Left arm of a small walking astronaut, with upper arm, bent forearm and fist. It has no motor: a pin on the moving leg link has to swing it.

Positions run from the shoulder axis (y backward, z up) and from the robot's middle (x outward).

- It turns on a split peg, 4.5 mm across, that ends at x = 31.4. The peg's barbs spread to 5.2 mm and catch at x = 29.8.
- The link's flat face moves at x = 21.2, just inside the arm.
- The driving pin is 2.4 mm thick and ends at x = 28.5. Its mean place is 16.5 mm below the shoulder. Each turn it travels about ±3 mm up and down and ±1.7 mm forward and back, on an oval.
- Round the pin the link reaches x = 24.6. Above the pin a rib slopes up from the link's flat face. With the link at its highest, the rib starts 3.5 mm below the shoulder and reaches x = 24.4 at 12.5 mm below. It stays at 24.4 past the pin, almost down to the thigh.
- The thigh moves with the link, under the forearm, and reaches x = 28.5. In its mean place its sloping top runs from 4.5 mm behind and 23 mm below the shoulder to 4 mm in front and 29.5 mm below. Each turn it travels about ±3 mm up and down and ±3 mm forward and back, and tilts ±6 degrees.
- Wanted swing: 15 degrees or more in all.
- With a hand on the robot, the link pushes the arm outward with up to 15 N.
- Outer limit: x = 40.
- A child snaps the arm on and pulls it off. 200,000 a year.

The pin moves mostly up and down, so an upright slot would waste most of its motion. The slot leans 37 degrees from upright, along the forearm. The pin's rise and its sideways travel then both turn the arm, and the swing comes to about 19 degrees. The slot is 2.7 mm wide at its mouth, which leaves the pin free.

The arm is an ABS shell, injection moulded with a 1.2 mm wall and open toward the body. Hub and slot wall stand inside it along the draw. The hub's bore is 4.7 mm, and its outer end stops 0.1 mm short of the barbs. The link's push goes through the hub to the barbs, which may let go; that needs a test. A 6.2 mm recess in the outer face gives the barbs room to spread.

At the shoulder the rim lies at x = 23.0. Below, it steps out to x = 25.3, which passes the link with 0.7 mm to spare. The forearm's lower edge slopes with the top of the thigh and stays over 1 mm clear of it. The outer face is crowned and reaches x = 34, with shallow lines for cuff and fingers.

The part in CadQuery (millimetres):

```python
"""Arm left."""

import math
import cadquery as cq

WALL, RIB, DRAFT = 1.2, 1.0, 1.0
SLIP, PLAY = 0.1, 0.2  # SLIP from the hub's end to the barbs, PLAY round the peg and the pin and toward the link
LEAD_IN = 0.3
FAR = 45
SMALL_EDGE = 1.5
LINE_W, LINE_DEPTH = 0.6, 0.25  # panel lines
HEAD_L = 1.6
SHOULDER = (1.0, 28.5)
PIVOT_D = 4.5
PIVOT_END = 31.4
LINK_X = 19.2
LINK_T = 2.0
ARM_PIN = 12.0
ARM_PIN_D = 2.4
ARM_X, ARM_RIM_X, ARM_STEP, ARM_RAMP = 23.0, 25.3, -5.5, 3.0
ARM_OUT, ARM_CROWN_R, ARM_CROWN_AT, LIMB_EDGE = 34.0, 55.0, (-2.0, -10.0), 2.0
ARM = [(-7, 4, 6), (1, 8.5, 3), (7.2, 0, 9), (8.6, -15.5, 9), (-3.4, -27.2, 2.4), (-11, -20, 2.4), (-7, -14.5, 3)]
BALL_X, BALL_EDGE, BALL = 32.0, 3.6, [(-11.2, -5, 5), (2, -5, 4), (2, 8, 4), (-11.2, 6, 6.5)]
FIN_X, FIN = 30.5, [(-7, 4.6, 2), (3, 0.5, 2), (9, 8.5, 2), (4.5, 12, 2)]
FIST_X, FIST_EDGE, FIST = 31.5, 1.2, [(-16.6, -21.6, 1.6), (-15.6, -29.2, 1.6), (-10, -29.4, 1.6), (-5, -24, 1.6), (-9, -20.6, 1.6)]  # thumb and fingers as one block with a line between them
ELBOW, ELBOW_D, DIMPLE = (-1.0, -16.0), 5.0, 1.0
ARM_LINES = [[(-9, -6.6), (0, -8), (11, -6.6)], [(-12, -20.4), (-3.6, -28.4)], [(-18, -26.2), (-11.6, -26.2)]]
FACET = [(-4.6, 2.6, 1.2), (0.4, 5, 1.2), (4.8, -0.6, 1.2), (4.8, -5.4, 0.8), (-3.8, -5.8, 0.8)]  # sunk round the shoulder's hole
SHOULDER_HOLE_D, HUB_D, HUB_END = 6.2, 6.8, PIVOT_END - HEAD_L - SLIP
CAM_ANGLE, CAM_REACH = 37, 4.7  # the slot that swings the arm lies along the forearm


def polar(radius, degrees, centre=(0, 0)):
    return (centre[0] + radius * math.cos(math.radians(degrees)), centre[1] + radius * math.sin(math.radians(degrees)))


def bearing(a, b):
    return math.degrees(math.atan2(b[1] - a[1], b[0] - a[0]))


LINK_BEARING, LINK_L = bearing((0, 0), SHOULDER), math.hypot(*SHOULDER)
CAM = polar(ARM_PIN - LINK_L, LINK_BEARING)


def outline(workplane, corners, inset=0.0):
    """A closed wire through corners (u, v, radius), moved inward by inset."""
    points = [cq.Vector(u, v) for u, v, _ in corners]
    sense = math.copysign(1, sum(a.cross(b).z for a, b in zip(points, points[1:] + points[:1])))
    turns = []
    for k, point in enumerate(points):
        come, go = (point - points[k - 1]).normalized(), (points[(k + 1) % len(points)] - point).normalized()
        half = math.acos(come.dot(go)) / 2
        point = point + cq.Vector(-(come + go).y, (come + go).x) * (sense * inset / (1 + come.dot(go)))
        radius = corners[k][2] and max(corners[k][2] - inset * math.copysign(1, sense * come.cross(go).z), 0.2)
        run = radius * math.tan(half)
        turns.append((point - come * run, point + (go - come).normalized() * (radius / math.cos(half) - radius), point + go * run, radius))
    path = workplane.moveTo(turns[0][0].x, turns[0][0].y)
    for (_, middle, end, radius), following in zip(turns, turns[1:] + turns[:1]):
        if radius:
            path = path.threePointArc((middle.x, middle.y), (end.x, end.y))
        path = path.lineTo(following[0].x, following[0].y)
    return path.close()


def stroke(points, width, radius=0):
    """The corners of a strip of that width along a run of points."""
    line = [cq.Vector(*p) for p in points]
    ways = [(b - a).normalized() for a, b in zip(line, line[1:])]
    across = [cq.Vector(-(a + b).y, (a + b).x) * (width / 2 / (1 + a.dot(b))) for a, b in zip(ways[:1] + ways, ways + ways[-1:])]
    return [(p.x, p.y, radius) for p in [p + n for p, n in zip(line, across)] + [p - n for p, n in zip(line, across)][::-1]]


def pad(corners, start, end, edge=0.0, inset=0.0, draft=DRAFT):
    """An outline drawn along x from start to end, narrowing by the draft, with its far edge rounded."""
    lean = abs(end - start) * math.tan(math.radians(draft))
    base = outline(cq.Workplane("YZ", origin=(start, 0, 0)), corners, inset)
    if draft:
        solid = outline(base.workplane(offset=end - start), corners, inset + lean).loft(ruled=True)
    else:
        solid = base.extrude(end - start)
    if edge:
        solid = solid.faces(">X").edges().fillet(edge)
    return solid


def inside(corners, start, end, edge, wall):
    """The same pad, smaller all round by a wall."""
    return pad(corners, start, end - wall, max(edge - wall, 0.4) if wall else edge, wall)


def turned(centre, profile):
    """A profile of (x, radius) turned about the line along x through centre."""
    return cq.Workplane("XY", origin=(0, *centre)).polyline(profile).close().revolve(360, (0, 0, 0), (1, 0, 0))


def post(centre, d, start, end, draft=DRAFT / 2):
    """A round post or hole, d across at its end, and wider by the draft at its start."""
    root = d / 2 + abs(end - start) * math.tan(math.radians(draft))
    return turned(centre, [(start, 0), (start, root), (end, d / 2), (end, 0)])


def bore(centre, d, mouth, floor, draft=0.0):
    """A hole, d across at its floor, with a lead-in at its mouth."""
    wide = d / 2 + (abs(floor - mouth) - LEAD_IN) * math.tan(math.radians(draft))
    return turned(centre, [(mouth, 0), (mouth, wide + LEAD_IN), (mouth + math.copysign(LEAD_IN, floor - mouth), wide), (floor, d / 2), (floor, 0)])


def crowned(solid, top, centre, radius, edge):
    """The solid under a spherical crown whose top is at x = top, with the crown's edge rounded."""
    ball = cq.Workplane("XY").sphere(radius).rotate((0, 0, 0), (0, 0, 1), 180).translate((top - radius, *centre))
    return solid.intersect(ball).faces("%SPHERE").edges().fillet(edge)


def slot(a, b, width):
    """The corners of a round-ended slot between two centres."""
    way = bearing(a, b)
    return stroke([polar(-width / 2, way, a), polar(width / 2, way, b)], width, width / 2 - 0.05)


def arm_body(wall=0.0):
    """Upper arm and forearm under one crowned face, with shoulder, fin and fist; with a wall, the room inside."""
    return (
        crowned(pad(ARM, ARM_X, ARM_OUT + 1, inset=wall), ARM_OUT - wall, ARM_CROWN_AT, ARM_CROWN_R - wall, LIMB_EDGE - wall)
        .union(inside(BALL, ARM_X, BALL_X, BALL_EDGE, wall))
        .union(inside(FIN, ARM_X, FIN_X, SMALL_EDGE, wall))
        .union(inside(FIST, ARM_X, FIST_X, FIST_EDGE, wall))
    )


def arm_relief():
    """Below the shoulder the arm stands further out, to pass the link's rib and pin boss."""
    return (
        cq.Workplane("XZ")
        .polyline([(0, -FAR), (ARM_RIM_X, -FAR), (ARM_RIM_X, ARM_STEP - ARM_RAMP), (ARM_X, ARM_STEP), (0, ARM_STEP)])
        .close()
        .extrude(FAR, both=True)
    )


def arm_dimples():
    """The recess for the shoulder peg's barbs, and the one at the elbow."""
    return [post((0, 0), SHOULDER_HOLE_D, ARM_OUT + 1, HUB_END), post(ELBOW, ELBOW_D, ARM_OUT + 1, ARM_OUT - DIMPLE - 0.3)]


def make_arm_left():
    ends = [polar(way * CAM_REACH, 90 - CAM_ANGLE, CAM) for way in (1, -1)]
    hub_x = LINK_X + LINK_T + PLAY
    arm = arm_body()
    core = arm_body(LINE_DEPTH)
    for points in ARM_LINES:
        arm = arm.cut(pad(stroke(points, LINE_W), ARM_X - 1, ARM_OUT + 1, draft=0).cut(core))
    arm = arm.cut(pad(FACET, HUB_END, ARM_OUT + 1, draft=0).cut(core))
    arm = arm.cut(arm_body(WALL))
    # Shoulder hub, backing of the elbow's dimple, and the slot for the link's pin
    hub = post((0, 0), HUB_D, HUB_END, hub_x).union(post((0, 0), SHOULDER_HOLE_D + 2 * RIB, ARM_OUT, HUB_END - WALL))
    backing = post(ELBOW, ELBOW_D + 2 * RIB, ARM_OUT, ARM_OUT - DIMPLE - WALL - 0.3)
    track = pad(slot(*ends, ARM_PIN_D + PLAY + 2 * RIB), ARM_RIM_X, ARM_OUT, draft=-DRAFT / 2).cut(
        pad(slot(*ends, ARM_PIN_D + PLAY + 0.1), ARM_RIM_X, ARM_OUT, draft=DRAFT / 2)
    )
    below = cq.Workplane("YZ", origin=(-FAR, 0, 0)).rect(2 * FAR, 2 * FAR).extrude(ARM_X + FAR)
    room = arm_body(WALL / 2).union(below)
    for feature in (hub, backing, track):
        arm = arm.union(feature.intersect(room))
    arm = arm.cut(arm_relief())
    arm = arm.cut(bore((0, 0), PIVOT_D + PLAY, hub_x, HUB_END, DRAFT / 2))
    for dimple in arm_dimples():
        arm = arm.cut(dimple)
    return arm


result = make_arm_left()
```
